Inside a vacuum chamber, an electron gun's copper body is cooled by water that enters and leaves through the chamber's baseplate. We need the pipe between gun and baseplate; the same one serves feed and return.

Take heights from the baseplate's top. The gun stands on a 304 plate from 90 to 98, with an upright hole of 9.6. Right above the hole, a water channel 8 wide opens in the copper. The feedthrough is 150 away sideways: an upright compression socket for 9.5 tube, with its mouth at 25 and its bottom at 14.

Flow is 7.6 l/min at 3 bar. Outside the pipe is high vacuum, 5e-8 mbar, so a weeping joint ends the run. The gun is taken out for service with the pipe on it.

Two a machine, 50 a year.

Every joint in vacuum is a possible leak, so the pipe is one length of 304 tube with two bends and no fitting between its ends. It is brazed into the gun's plate and drops into the compression socket at the other end, which can be undone for service.

The socket sets the outside at 9.5. A 1 mm wall leaves a bore of 7.5, which opens fully into the 8 mm channel above. At 7.6 l/min the water runs at 126,700 / 44.2 = 2.9 m/s. With 4 bar between water and vacuum the wall sees only 0.4 × 3.75 / 1 = 1.5 MPa.

It goes down from 98, across at 57 and down again to 14. Both bends have a radius of 24, about 2.5 diameters. At that height they end 9 below the plate and 8 above the socket's mouth, so both joints are made on straight, round tube.

The model, in CadQuery:

```python
"""Gun water tube."""

import cadquery as cq

GUN_Z = 90
GUN_BASE_T = 8
GUN_FLOOR = GUN_Z + GUN_BASE_T
GUN_TUBE_REACH = 150

SOCKET_L = 11
GUN_TUBE_D, GUN_TUBE_BORE, GUN_TUBE_FOOT, GUN_TUBE_BEND_R = 9.5, 7.5, 14, 24


def gun_tube_path():
    level = (GUN_Z + GUN_TUBE_FOOT + SOCKET_L) // 2
    return (
        cq.Workplane("XZ")
        .moveTo(0, GUN_FLOOR)
        .lineTo(0, level + GUN_TUBE_BEND_R)
        .tangentArcPoint((GUN_TUBE_BEND_R, level), relative=False)
        .lineTo(GUN_TUBE_REACH - GUN_TUBE_BEND_R, level)
        .tangentArcPoint((GUN_TUBE_REACH, level - GUN_TUBE_BEND_R), relative=False)
        .lineTo(GUN_TUBE_REACH, GUN_TUBE_FOOT)
        .wire()
    )


result = (
    cq.Workplane("XY", origin=(0, 0, GUN_FLOOR))
    .circle(GUN_TUBE_D / 2)
    .circle(GUN_TUBE_BORE / 2)
    .sweep(gun_tube_path())
)
```
